Each of the two latches of a pool cleaner must hold its lid down against an upward pull of 85 N, yet free it under a thumb force of no more than 25 N. From a 3.3 mm pilot hole, for a 4.2 mm tapping screw, in an upright tower on the base, the tower's face ends 4.2 mm higher, and the ledge at its foot lies 9.8 mm lower; the lid brings two sills, their tops 43.8 mm above the hole, that reach 1.5 mm outward of the tower's face and lie 20 to 31 mm to either side. Each sill ends in a lip 2 mm wide and 1.2 mm high, and the latch is reached through a window 74 mm long that runs from 3.5 mm inward of the face to 31 mm outward. Expect sun, chlorine and daily use, and 40,000 pieces a year.

A springy blade does the work of hinge and spring in one moulding. Acetal suits it because it bears repeated bending. Sun and chlorine both attack plain acetal, so it must be a UV-stabilised copolymer; how long that lasts in pool water is still to be tested. The blade is 26 mm wide and 2.4 mm thick at its foot. It bends over the 29 mm from the tower's top, where it is 2.7 mm thick, to the gussets; the last 12 mm below the head are stiff. Moving the head 4.2 mm off the sills would strain an even blade by 1.5 × 2.7 × 4.2 × 41 / (41³ − 12³) = 1.04 %. As this one thickens to 3.3 mm at the gussets, it takes about 1.25 % at the tower's top, which acetal still bears some thousands of times. With a modulus of 2700 MPa I estimate 22 to 24 N of thumb force, close under the 25 N allowed and still to be tested.

The blade stands in line with the sills' lips, so a pull on the lid stretches it rather than bending it open. At the screw hole, 85 N over about 57 mm² is 1.5 MPa. A 0.9 mm tooth under the head catches behind each lip when the lid is pulled.

The head is 72 mm long and fills the window. It has a 7 mm deep finger scoop and two zigzag ridges for grip, and two gussets tie it to the blade.

The part in CadQuery (millimetres):

```python
"""Locking tab. Built where it stands on the right tower: x points outward and z up, and the tower's pilot hole opens at (149, 0, 94.8).

Pressed down and outward with about 23 N, its blade bends and frees the sills.
"""

from math import radians, tan
import cadquery as cq

RIB = 1.8
DRAFT = 1
RIB_DRAFT = 0.6
CLEAR_D = 4.6
BOSS_D = 8.4
SILL_FROM = 20
SILL_TO = 31
POD_Z = 85
TAB_IN = 146.3
TAB_OUT = 176.8
TAB_L = 72
TAB_Z = 140
TAB_T = 3
TAB_PAD_W, TAB_PAD_H = 10, 0.9
TOOTH_W, TOOTH_H = 1.5, 0.9  # it passes 0.5 over the sills, and hooks behind their lips when the lid is lifted
SCOOP_L, SCOOP_W, SCOOP_DEPTH = 34, 10, 7
ZIGZAG_AT, ZIGZAG_PITCH, ZIGZAG_SWING, ZIGZAG_W, ZIGZAG_H, ZIGZAG_LEGS = (10, 15), 6, 2.5, 1.8, 0.7, 10
BLADE_X, TOWER_Z = 149, 99  # the blade stands in line with the sills' lips, so that a pull on the lid does not bend it
TAB_BLADE_W, TAB_BLADE_T, TAB_GUSSET_Y, TAB_GUSSET_H = 26, 2.4, 9, 12


def slope(angle):
    return tan(radians(angle))


SIDES = (1, -1)


def block(x0, x1, y0, y1, z0, z1, draft=RIB_DRAFT, radius=0):
    """A block on that rectangle at z0, that narrows toward z1."""
    lean = abs(z1 - z0) * slope(draft)
    w, h = abs(x1 - x0), abs(y1 - y0)
    start = cq.Sketch().rect(w, h)
    end = cq.Sketch().rect(w - 2 * lean, h - 2 * lean)
    if radius:
        start = start.vertices().fillet(radius)
        end = end.vertices().fillet(max(radius - lean, 0.3))
    return (
        cq.Workplane("XY", origin=((x0 + x1) / 2, (y0 + y1) / 2, z0))
        .placeSketch(start, end.moved(cq.Location(cq.Vector(0, 0, z1 - z0))))
        .loft(ruled=True)
    )


def bar(corners):
    """A prism through corners (x, z), that reaches TAB_L to each side."""
    return cq.Workplane("XZ").polyline(corners).close().extrude(TAB_L, both=True)


TAB_SCREW_Z = TOWER_Z - BOSS_D / 2


def scoop(grown):
    """The finger scoop at the tab's inner edge, or the outside of its wall."""
    z0 = TAB_Z + TAB_T + (-0.5 if grown else 0.1)
    z1 = TAB_Z + TAB_T - SCOOP_DEPTH - grown
    shrink = 3
    return (
        cq.Workplane("XY", origin=(TAB_IN, 0, z0))
        .ellipse(SCOOP_W + grown, SCOOP_L / 2 + grown)
        .workplane(offset=z1 - z0)
        .ellipse(SCOOP_W - shrink + grown, SCOOP_L / 2 - 1.5 * shrink + grown)
        .loft(ruled=True)
    )


def blade_x(z):
    """The face of the latch tower, which the tab's blade lies on."""
    return BLADE_X + 0.15 - (z - POD_Z + 5) * slope(RIB_DRAFT)


top, root, foot, half = TAB_Z + TAB_T, TAB_Z + 1, POD_Z + 0.1, TAB_BLADE_W / 2 + 1
ramp = [(TAB_IN - 0.1, TAB_Z + 0.7), (TAB_IN + 2.9, top + 1.5), (TAB_IN - 0.1, top + 1.5)]
blade = [(blade_x(foot), foot), (blade_x(foot) + TAB_BLADE_T, foot), (blade_x(foot) + TAB_BLADE_T + 0.55, root), (blade_x(root), root)]
gusset = [(BLADE_X + 2, TAB_Z - TAB_GUSSET_H), (TAB_OUT - 7, root), (BLADE_X + 2, root)]

tab = block(TAB_IN, TAB_OUT, -TAB_L / 2, TAB_L / 2, TAB_Z, top, radius=4)
for s in SIDES:  # on each side of the scoop, a raised pad above and a tooth below
    tab = tab.union(block(TAB_IN + 1, TAB_IN + TAB_PAD_W, s * (SCOOP_L / 2 + 1), s * (TAB_L / 2 - 1), top, top + TAB_PAD_H, 30, 3))
    tab = tab.union(block(TAB_IN + 0.05, TAB_IN + TOOTH_W, s * SILL_FROM, s * SILL_TO, TAB_Z, TAB_Z - TOOTH_H))
tab = tab.cut(bar(ramp))
tab = tab.union(bar(blade).intersect(block(TAB_IN, TAB_OUT, -half, half, root, foot, DRAFT)))
for y in (s * TAB_GUSSET_Y for s in SIDES):
    tab = tab.union(bar(gusset).intersect(block(0, 300, y - RIB / 2, y + RIB / 2, root, TAB_Z - TAB_GUSSET_H - 1)))
tab = tab.union(scoop(2).intersect(block(TAB_IN + 0.1, TAB_OUT, -TAB_L, TAB_L, TAB_Z + 0.6, 0)))
tab = tab.cut(scoop(0))
for at in ZIGZAG_AT:  # two zigzag ridges for the thumb
    line = [(TAB_OUT - at - ZIGZAG_SWING * (-1) ** k, ZIGZAG_PITCH * (k - ZIGZAG_LEGS / 2)) for k in range(ZIGZAG_LEGS + 1)]
    outline = [*line, *[(x + ZIGZAG_W, y) for x, y in line[::-1]]]
    tab = tab.union(cq.Workplane("XY", origin=(0, 0, top)).polyline(outline).close().extrude(ZIGZAG_H))
screw_hole = cq.Solid.makeCone(
    CLEAR_D / 2,
    CLEAR_D / 2 - 6 * slope(RIB_DRAFT),
    6,
    pnt=cq.Vector(BLADE_X + 4, 0, TAB_SCREW_Z),
    dir=cq.Vector(-1, 0, 0),
)
tab = tab.cut(cq.Workplane(obj=screw_hole))

result = tab
```
